- Hinge for a small lifting fork inside a laboratory balance.
- Fork: stainless sheet, two flanges 1.5 mm thick and 40 mm apart over their outsides, with 3.1 mm holes in line.
- Bracket: galvanised sheet, two cheeks 1.5 mm thick outside the fork, 43.6 mm over their outsides, also with 3.1 mm holes.
- Motion: 3.8 degrees down and back at each calibration. No oil is allowed near the weighing cell.
- Load: the fork lifts 3.7 N at 60 mm from the hinge and is pushed up with 9.3 N at 24 mm, 15 mm to one side of its middle, so the hinge holds down about 5.6 N.
- At least 10 mm is free beyond each cheek.
- It must not wander out, and must come out for service.
- 3,000 a year.

The push is off the middle, so the two cheeks share the 5.6 N unevenly. Their middles are 42.1 mm apart, and the one nearer the push takes 5.6 / 2 + 9.3 x 15 / 42.1 = 6.1 N on 3 x 1.5 mm, or 1.4 MPa. Strength is no issue; dry running is. Brass C360 runs on stainless without oil and without galling, and does not rust.

Drawn 3 mm rod already has the diameter for the 3.1 mm holes, so the pin is only sawn to 48 mm. Each end is then faced, chamfered 0.3 mm and grooved in a collet.

The grooves take standard 2.3 mm retaining clips. Their inner edges are 43.8 mm apart, 0.2 mm more than the cheeks. Each clip is 0.6 mm thick and can shift 0.05 mm in its groove, so the end float is 0.3 mm. Each groove is 0.65 mm wide and has 1.45 mm of rod outside it to back the clip. A headed pin would save one clip but would have to be turned from thicker bar.

The part in CadQuery (millimetres):

```python
"""Pivot pin."""

import cadquery as cq

LIFT_T = 1.5
FORK_W = 40
PIVOT_D = 3
CHEEK_X = FORK_W / 2 + 0.3 + LIFT_T


PIN_END, PIN_GROOVE, GROOVE_D, GROOVE_W = 24, CHEEK_X + 0.1, 2.3, 0.65  # DIN 6799 clips

r, root = PIVOT_D / 2, GROOVE_D / 2
half = [
    (r, PIN_GROOVE),
    (root, PIN_GROOVE),
    (root, PIN_GROOVE + GROOVE_W),
    (r, PIN_GROOVE + GROOVE_W),
    (r, PIN_END - 0.3),
    (r - 0.3, PIN_END),
    (0, PIN_END),
]

result = (
    cq.Workplane("XZ")
    .polyline([(u, -v) for u, v in half[::-1]] + half)
    .close()
    .revolve(360, (0, 0, 0), (0, 1, 0))
)
```
